A pocket feeler gauge needs a finger nut that clamps its stack of blades through the springy front wall of the body. Heights are from the outside of that wall, positive outward.

- Threaded pin: No. 10-32 UNF from 0.6 to 5.8 mm. Below the thread a cone widens to 5.85 mm diameter at -0.3 mm.
- The wall has a 6.2 mm hole. Its nearest edge is 5.7 mm from the axis, and the nut must bear inside that.
- Tightening moves the nut 0.27 mm inward. Backed off, it needs at least half a turn (0.4 mm) before it meets a fixed screw head, 5.55 mm across, at 5.8 mm.
- Finger and thumb apply 0.2 N m, at most 0.3 N m, with oily hands. The pull is then up to 280 N.
- Diameter up to 16 mm, to suit a pocket.
- Yearly need: 20,000.

Fingers want a wide rim, while the wall allows only a narrow bearing face, so the nut has two diameters. The rim is 14.3 mm: at 0.3 N m finger and thumb each push with 21 N. Its straight knurl has 56 grooves 0.3 mm deep for oily hands. The 9 mm hub stays within the wall's edge and lifts the rim 2.5 mm, so that fingers can get hold of it.

A recess 6.2 mm wide and 1.4 mm deep clears the pin's cone. Fully tightened, the nut still has 0.5 mm between the recess and the start of the thread. Behind it remain 3.2 mm of full thread, four turns. The ring that bears on the wall carries 280 N at about 8 MPa.

The height of 5 mm leaves 0.8 mm, one turn, before the screw head.

Apart from the knurl every surface is round, so it is turned from 11SMnPb30 bar, which cuts and taps cleanly, then blackened. The outer edge is bevelled and the back of the rim chamfered, so the knurl has no sharp ends.

CAD program (CadQuery, mm):

```python
"""Lock nut."""

from math import radians, tan
import cadquery as cq

INCH = 25.4
NUT_D, NUT_H = 14.3, 5
HUB_D, HUB_H = 9, 2.5  # bears on the front wall, and lifts the rim for the fingers
NUT_BEVEL, NUT_BEVEL_ANGLE = 0.9, 30
NUT_CHAMFER = 0.3  # at the back of the rim
HUB_ROOT_R = 0.5
RECESS_D, RECESS_DEPTH = 6.2, 1.4  # drilled in the hub, to clear the post's cone and the run-out of its thread
KNURL_TEETH, KNURL_DEPTH = 56, 0.3
POST_D = 0.19 * INCH
DRILL_POINT = 118

rim = NUT_D / 2
recess_cone = (RECESS_D - POST_D) / 2 / tan(radians(DRILL_POINT / 2))
nut = (
    cq.Workplane("XZ")
    .moveTo(POST_D / 2, RECESS_DEPTH + recess_cone)
    .lineTo(RECESS_D / 2, RECESS_DEPTH)
    .lineTo(RECESS_D / 2, 0)
    .lineTo(HUB_D / 2, 0)
    .lineTo(HUB_D / 2, HUB_H - HUB_ROOT_R)
    .tangentArcPoint((HUB_ROOT_R, HUB_ROOT_R), relative=True)
    .lineTo(rim - NUT_CHAMFER, HUB_H)
    .lineTo(rim, HUB_H + NUT_CHAMFER)
    .lineTo(rim, NUT_H - NUT_BEVEL * tan(radians(NUT_BEVEL_ANGLE)))
    .lineTo(rim - NUT_BEVEL, NUT_H)
    .lineTo(POST_D / 2, NUT_H)
    .close()
    .revolve(360, (0, 0, 0), (0, 1, 0))
)

# straight knurl, 90 degree grooves
knurl = (
    cq.Workplane("XY")
    .polarArray(rim, 0, 360, KNURL_TEETH)
    .polygon(4, 2 * KNURL_DEPTH)
    .extrude(NUT_H)
)

result = nut.cut(knurl)
```
